- Drives a cutting spindle at 10,000 rpm from a 6,000 rpm motor, through a round polyurethane belt 3 mm thick.
- The spindle's pulley has a belt line 24 mm across; its axis is 42 mm from the motor's.
- Datum: the end of the motor's shaft, measured downward along it.
- Shaft: 5 mm, with a flat 0.5 mm deep over the last 15 mm.
- Belt's centre: at 9 mm.
- Screw heads on the motor's mounting plate begin at 20 mm and stand still.
- Torque: 0.095 N m. The belt is stretched about 6.5 % when fitted.
- The belt must not slip when the cutter bites.
- 1,500 are needed each year; fitters have hand tools.

The ratio fixes the belt line: 24 x 10,000 / 6,000 = 40 mm. The torque is then 0.095 / 0.02 = 4.8 N of belt pull.

A round-bottomed groove would rely on plain friction. This one is a 40 degree vee, in which the belt wedges: the flanks press 1 / sin 20° = 2.9 times as hard as the belt pulls inward. Its floor is 35.3 mm across, 0.8 mm clear of the belt, so the belt always rides on the flanks.

At 6,000 rpm the groove has to run true to the bore, so both are turned in one chucking from 6061 bar. The rim is 42 mm across and 7 mm wide.

A 14 mm hub rises to the shaft's end and takes an M3 set screw 3 mm below it, on the shaft's flat. There a key reaches it above the rim. A short nose below brings the length to 15 mm, which leaves 5 mm over the screw heads.

The part in build123d (millimetres):

```python
"""Motor pulley. Its axis is z, which runs upward; the end of the motor's shaft, the brief's datum, is at z = 285."""

import math
from build123d import *

DRAFT = 1
PITCH = {3: 0.5, 4: 0.7, 5: 0.8, 6: 1, 8: 1.25}
SLIP = 0.02
LEAD_IN = 0.3
UP = (0, 0, 1)
RIGHT = (1, 0, 0)
FRONT = (0, -1, 0)
BACK = (0, 1, 0)
SPINDLE_BEARING = (10, 19, 5, 12.9)  # 6800
HOUSING_LOW = 225
HOUSING_TOP = 271
BEARING_Z = (HOUSING_LOW + 3, HOUSING_TOP - 1 - SPINDLE_BEARING[2])
CORD = 3
CORD_Z = 276
LARGE_PULLEY = 40
PULLEY_TOP = 285
PULLEY_SCREW_Z = 282
VEE_ANGLE, VEE_FLOOR = 40, 1.5  # the cord wedges in its grooves, clear of their floors
MOTOR_PULLEY = (LARGE_PULLEY, 5, 14, 14)


def outline(corners):
    """A closed wire through corners (x, y) or (x, y, radius)."""
    points, bends, edges = [Vector(c[0], c[1]) for c in corners], [], []
    for k, (corner, p) in enumerate(zip(corners, points)):
        a, b = (points[k - 1] - p).normalized(), (points[(k + 1) % len(points)] - p).normalized()
        radius, half = sum(corner[2:]), math.radians(a.get_angle(b)) / 2
        leg = radius / math.tan(half)
        bends.append((p + a * leg, p + (a + b).normalized() * (radius / math.sin(half) - radius) if radius else None, p + b * leg))
    for (start, middle, end), following in zip(bends, bends[1:] + bends[:1]):
        if middle is not None:
            edges.append(Edge.make_three_point_arc(start, middle, end))
        edges.append(Edge.make_line(end, following[0]))
    return Wire(edges)


def across(axis, at):
    """The plane square to an axis: outlines on it read (y, z), (x, z) or (x, y)."""
    return {"X": Plane.YZ.offset(at), "Y": Plane.XZ.offset(-at), "Z": Plane.XY.offset(at)}[axis]


def rise(length, draft=DRAFT):
    return abs(length) * math.tan(math.radians(draft))


def on(way, at, spots):
    """Places on the face at that coordinate, each with its z along way, out of the face."""
    axis = "XYZ"[[abs(v) for v in way].index(1)]
    return [Plane(across(axis, at).from_local_coords(spot), x_dir=BACK if axis == "X" else RIGHT, z_dir=way).location for spot in spots]


def drill(places, d, depth):
    with Locations(*places):
        Cylinder(d / 2, depth, align=(Align.CENTER, Align.CENTER, Align.MAX), mode=Mode.SUBTRACT)


def tap(places, d, depth, blind=True, pitch=None):
    pitch = pitch or PITCH[d]
    drill(places, d, depth)
    if blind:
        drill(places, round(d - pitch, 1), depth + 3 * pitch)


def ream(places, d, depth):
    drill(places, d, depth)
    with Locations(*places):
        Cone(d / 2, d / 2 + LEAD_IN, LEAD_IN, align=(Align.CENTER, Align.CENTER, Align.MAX), mode=Mode.SUBTRACT)


def spin(profile, mode=Mode.ADD):
    """Revolves a profile of (diameter, z) about z."""
    revolve(Plane.XZ * Face(outline([(c[0] / 2, *c[1:]) for c in profile])), Axis.Z, mode=mode)


def pulley_profile(pitch_d, hub, nose):
    low, rim = BEARING_Z[1] + SPINDLE_BEARING[2], pitch_d + 2
    return [(nose, low), (nose, CORD_Z - 3.5), (rim, CORD_Z - 3.5), (rim, CORD_Z + 3.5), (hub, CORD_Z + 3.5), (hub, PULLEY_TOP)]


def vee(pitch_d):
    """The groove's diameter at its floor, and at 1 outside the rim, with its half width there."""
    half = math.radians(VEE_ANGLE / 2)
    floor = pitch_d - CORD / math.sin(half) + VEE_FLOOR / math.tan(half)
    return floor, pitch_d + 4, VEE_FLOOR / 2 + rise((pitch_d + 4 - floor) / 2, VEE_ANGLE / 2)


def cord_pulley(pitch_d, bore, hub, nose):
    profile, (floor, mouth, half) = pulley_profile(pitch_d, hub, nose), vee(pitch_d)
    with BuildPart() as pulley:
        spin([(0, profile[0][1]), *profile, (0, PULLEY_TOP)])
        spin([(floor, CORD_Z - VEE_FLOOR / 2), (mouth, CORD_Z - half), (mouth, CORD_Z + half), (floor, CORD_Z + VEE_FLOOR / 2)], Mode.SUBTRACT)
        ream(on(UP, PULLEY_TOP, [(0, 0)]), bore + SLIP, PULLEY_TOP - profile[0][1])
        tap(on(FRONT, -hub / 2, [(0, PULLEY_SCREW_Z)]), 3, hub / 2, blind=False)
    return pulley.part


result = cord_pulley(*MOTOR_PULLEY)
```
